Two forged eyes, both closed rings, have to be joined for good in a chain tensioner. One is a ring of 16.5 mm round section with a 20 mm hole. The other belongs to a hook: 14.5 mm thick, 10.5 mm of steel round a 17 mm hole that flares toward both faces.

The joint must let the hook swing and tip, but not spin freely, since the chain has to keep the first eye from turning. It carries 24 kN in line, is pulled once to 48 kN, and may not yield.

Both forgings arrive already tempered, at 32 and 38 HRC, and must keep that temper. The tensioner lives outdoors on trailers. It uses two of these joints, so 40,000 a year.

A plain ring joins two closed eyes with one piece, and it limits twist where a swivel would not. It is bent from 14 mm bar, which passes the 17 mm hole with 3 mm to spare. Both eyes are hung on the first crown before the second is wrapped shut.

The link is 77 mm long and 50 mm wide. Inside, 22 mm of width clears the 16.5 mm ring, and still 21 mm at the weld. The two sides are straight for 27 mm, so the butt weld lies away from the bends.

Bending at the crown governs: an estimated 1710 MPa of compression on its inside and 920 MPa of tension on its outside at 48 kN, taking the eye to bear at one point, against 710 MPa where side meets crown. All three are still to be tested. Soft steel would not hold that. The bar is boron steel 23MnB4, which welds well and then hardens right through. The closed ring is hardened and tempered to 38 HRC by induction, which heats the link and spares the eyes. At that hardness it yields near 1050 MPa, so by this estimate the crown's outside holds, with about 14% in hand, but the skin of its inside yields, and the link as drawn misses that need. The crown does not give way as a whole: bending it through takes 480 N·m (1050 MPa × 14³ / 6), and 48 kN brings 326 N·m.

So each joint must be pulled to 48 kN after tempering, before it goes into the tensioner, to set that skin. From then on the stress there swings by 1710 MPa, which is less than twice the yield, so the tensioner's own pull to 48 kN should not yield it again. The link's length before and after that second pull has yet to show it.

The part in CadQuery (millimetres):

```python
"""Link. It lies along y, with the weld's upset in the side at +x."""

import cadquery as cq

LINK_L, LINK_BAR, WELD_D, WELD_L = 77, 14, 16, 5
LINK_W = 50
LINK_R, LINK_LEG = (LINK_W - LINK_BAR) / 2, (LINK_L - LINK_W) / 2

legs = (
    cq.Workplane("XZ")
    .pushPoints([(LINK_R, 0), (-LINK_R, 0)])
    .circle(LINK_BAR / 2)
    .extrude(LINK_LEG, both=True)
)
bows = (
    cq.Workplane("XZ", origin=(0, LINK_LEG, 0))
    .moveTo(LINK_R, 0)
    .circle(LINK_BAR / 2)
    .revolve(180, (0, 0, 0), (0, 1, 0))
    .mirror("XZ", union=True)
)
upset = (
    cq.Workplane("XY", origin=(LINK_R, 0, 0))
    .moveTo(0, -WELD_L / 2)
    .lineTo(LINK_BAR / 2, -WELD_L / 2)
    .threePointArc((WELD_D / 2, 0), (LINK_BAR / 2, WELD_L / 2))
    .lineTo(0, WELD_L / 2)
    .close()
    .revolve(360, (0, 0, 0), (0, 1, 0))
)

result = legs.union(bows).union(upset)
```
